- Covers the end of a tool handle that is squeezed hard and then pulled open again, often with wet gloves.
- Datum: the grip's open end, on the tube's axis.
- Tube: 22 mm outside, coated aluminium, cut square; it reaches 102 mm into the grip, and its end must be covered.
- The grip must stay on when the handles are pulled apart, with nothing to tighten.
- Room: at the closest setting the opposite handle's axis is 56 mm away at the grip's open end and 63 mm at its far end. Two such grips must still leave 25 mm for fingers.
- Load: 250 N from one hand.
- 2,000 a year.

Friction alone has to hold this piece, so it is a soft TPE sleeve with a 21 mm bore, stretched over the 22 mm tube. A closed end 4 mm thick covers the cut edge and sets how far it goes on.

The outline follows the hand. It swells to 15.5 mm radius at the palm, narrows to 14.4 mm, then flares to about 16 mm, which keeps the hand from slipping off the end. At the closest setting, two such grips leave about 28 mm between them.

For wet gloves there are three patches of cross grooves, 19 in each, 2.4 mm wide and up to 1.5 mm deep. Three shallow flutes, about 59 mm long, run between them.

It is injection moulded in two halves round a core that leaves through the open end. The grooves are shallow and the material soft, so the piece strips from the mould without more moving parts. The wall is about 5 mm at the palm and thins to 2.5 mm at the mouth, where it has to stretch over the tube first.

The model, in CadQuery:

```python
"""Grip."""

import cadquery as cq

TUBE_D = 22
GRIP_L, GRIP_END, GRIP_BORE = 106, 4, TUBE_D - 1  # stretched over the tube
GRIP_MOUTH, GRIP_BELLY, GRIP_WAIST, GRIP_FLARE = (0, 13), (51, 15.5), (87, 14.4), (104, 16.2)
RIBS, RIB_X, RIB_PITCH, RIB_W, RIB_FLOOR = 19, 48, 3.4, 2.4, 14
FLUTE_D, FLUTE_FLOOR, FLUTE_L = 6, 14.7, 70
RING_X, RING_R = 5, 0.4

# the domed end is centred on the axis
DOME_H = GRIP_L - GRIP_FLARE[0]
DOME_R = (DOME_H**2 + GRIP_FLARE[1] ** 2) / (2 * DOME_H)

grip = (
    cq.Workplane("XY")
    .moveTo(GRIP_L - GRIP_END, 0)
    .lineTo(GRIP_L - GRIP_END, GRIP_BORE / 2)
    .lineTo(0, GRIP_BORE / 2)
    .lineTo(*GRIP_MOUTH)
    .threePointArc(GRIP_BELLY, GRIP_WAIST)
    .lineTo(*GRIP_FLARE)
    .radiusArc((GRIP_L, 0), DOME_R)
    .close()
    .revolve(360, (0, 0, 0), (1, 0, 0))
    .edges(cq.selectors.NearestToPointSelector((GRIP_FLARE[0], 0, 0)))
    .fillet(4)
)

ring = (
    cq.Workplane("XY")
    .moveTo(RING_X, GRIP_MOUTH[1] + 0.55)
    .circle(RING_R)
    .revolve(360, (0, 0, 0), (1, 0, 0))
)
grip = grip.cut(ring)

ribs = (
    cq.Workplane("XZ", origin=(RIB_X, TUBE_D / 2, RIB_FLOOR + RIB_W))
    .rarray(RIB_PITCH, 1, RIBS, 1)
    .slot2D(2 * RIB_W, RIB_W, 90)
    .extrude(TUBE_D)
)
flute = (
    cq.Workplane("YZ", origin=(GRIP_BELLY[0] - FLUTE_L / 2, 0, FLUTE_FLOOR + FLUTE_D / 2))
    .circle(FLUTE_D / 2)
    .extrude(FLUTE_L)
)

for turn in (0, 120, 240):  # three patches of cross grooves, with a flute between them
    grip = grip.cut(ribs.rotate((0, 0, 0), (1, 0, 0), turn))
    grip = grip.cut(flute.rotate((0, 0, 0), (1, 0, 0), turn + 60))

result = grip
```
